A 200 W servo motor turns a robot's forearm through one pair of spur gears and a reducer. This is the gear on the motor's shaft.

Datum: z = 0 on the motor's flange, z along its shaft.
- Shaft: 14 mm, ending at z = 30, with a 5 mm key from z = 5 to 28; the motor's spigot ends at z = 3.
- Mating wheel: module 1.5, 66 teeth, 20°, teeth from z = 14 to 26, 72 mm from the shaft's axis.
- Reduction: 2.2:1.
- The motor goes in with the gear already on it, through a 50 mm bore.
- Torque 0.64 N m, peak 1.9 N m; up to 4,730 rpm; reverses often.
- It runs in grease and must not creep along the shaft.
- 400 pieces a year.

Ratio and centre distance fix the teeth: 66 / 2.2 = 30 teeth, and 1.5 × (66 + 30) / 2 = 72 mm. The tip diameter is 48 mm, which passes the 50 mm bore with 1 mm all round.

Tooth force is only 1.9 / 0.0225 = 84 N at peak. Wear matters more, since the pitch line runs at 11 m/s and reverses. So the gear is hobbed from 16MnCr5 and case-hardened, and its bore is ground afterwards.

The teeth are 14 mm wide, 1 mm more than the wheel at each end, so small errors in position cost no contact. A hub 28 mm across and 9 mm long carries them out to the wheel. The gear starts at z = 4, clear of the spigot, and ends at z = 27, still on the shaft.

The key takes the torque. An M4 set screw through the hub presses on the key and stops creep; it sits beside the teeth, so no tooth is drilled.

The model, in CadQuery:

```python
"""J4 pinion. Here z = 0 is the hub's free end, which stands 4 mm from the motor's flange."""

import math
import cadquery as cq


def polar(r, angle):
    return r * math.cos(math.radians(angle)), r * math.sin(math.radians(angle))


def toothed(plane, module, teeth, backlash=0.12):
    """Draws the outline of a 20 degree involute wheel, with a tooth on +X."""
    pitch, rolled = module * teeth / 2, lambda a: math.tan(a) - a
    base, root, tip = pitch * math.cos(math.radians(20)), pitch - 1.25 * module, pitch + module
    low = max(base, root)
    half = lambda r: math.degrees((math.pi * module / 2 - backlash) / (2 * pitch) + rolled(math.radians(20)) - rolled(math.acos(base / max(r, base))))
    middle = (low + tip) / 2
    wire = plane.moveTo(*polar(root, -half(root)))
    for k in range(teeth):
        at = 360 * k / teeth
        if low > root:
            wire = wire.lineTo(*polar(low, at - half(low)))
        wire = (
            wire.threePointArc(polar(middle, at - half(middle)), polar(tip, at - half(tip)))
            .threePointArc(polar(tip, at), polar(tip, at + half(tip)))
            .threePointArc(polar(middle, at + half(middle)), polar(low, at + half(low)))
        )
        if low > root:
            wire = wire.lineTo(*polar(root, at + half(root)))
        wire = wire.threePointArc(polar(root, at + 180 / teeth), polar(root, at + 360 / teeth - half(root)))
    return wire.close()


J4_MODULE = 1.5
J4_PINION_TEETH = 30
shaft, key = 14, 5  # of the motor
hub_d, hub_l, face, m = 28, 9, 14, 4

# DIN 6885: the keyway's width, and how far its roof lies from the axis
width, roof = key + 0.02, shaft / 2 + 2.3

tip, bore = J4_MODULE * (J4_PINION_TEETH + 2) / 2, shaft / 2 + 0.01
hub_r, high = hub_d / 2, hub_l + face
edge, fillet = 0.5, 1

gear = (
    cq.Workplane("XZ")
    .moveTo(bore + edge, 0)
    .lineTo(hub_r - edge, 0)
    .lineTo(hub_r, edge)
    .lineTo(hub_r, hub_l - fillet)
    .tangentArcPoint((hub_r + fillet, hub_l), relative=False)
    .lineTo(tip - edge, hub_l)
    .lineTo(tip, hub_l + edge)
    .lineTo(tip, high - edge)
    .lineTo(tip - edge, high)
    .lineTo(bore + edge, high)
    .lineTo(bore, high - edge)
    .lineTo(bore, edge)
    .close()
    .revolve(360, (0, 0, 0), (0, 1, 0))
)

# The gaps between the teeth
blank = cq.Workplane("XY").workplane(offset=hub_l).circle(J4_MODULE * J4_PINION_TEETH)
gear = gear.cut(toothed(blank, J4_MODULE, J4_PINION_TEETH).extrude(face))

# The keyway
gear = gear.cut(cq.Workplane("XY").box(roof, width, high, centered=(False, True, False)))

# The set screw's hole, from the hub into the keyway
gear = gear.cut(cq.Workplane("YZ").center(0, m + 0.5).circle(m / 2).extrude(hub_r))

result = gear
```
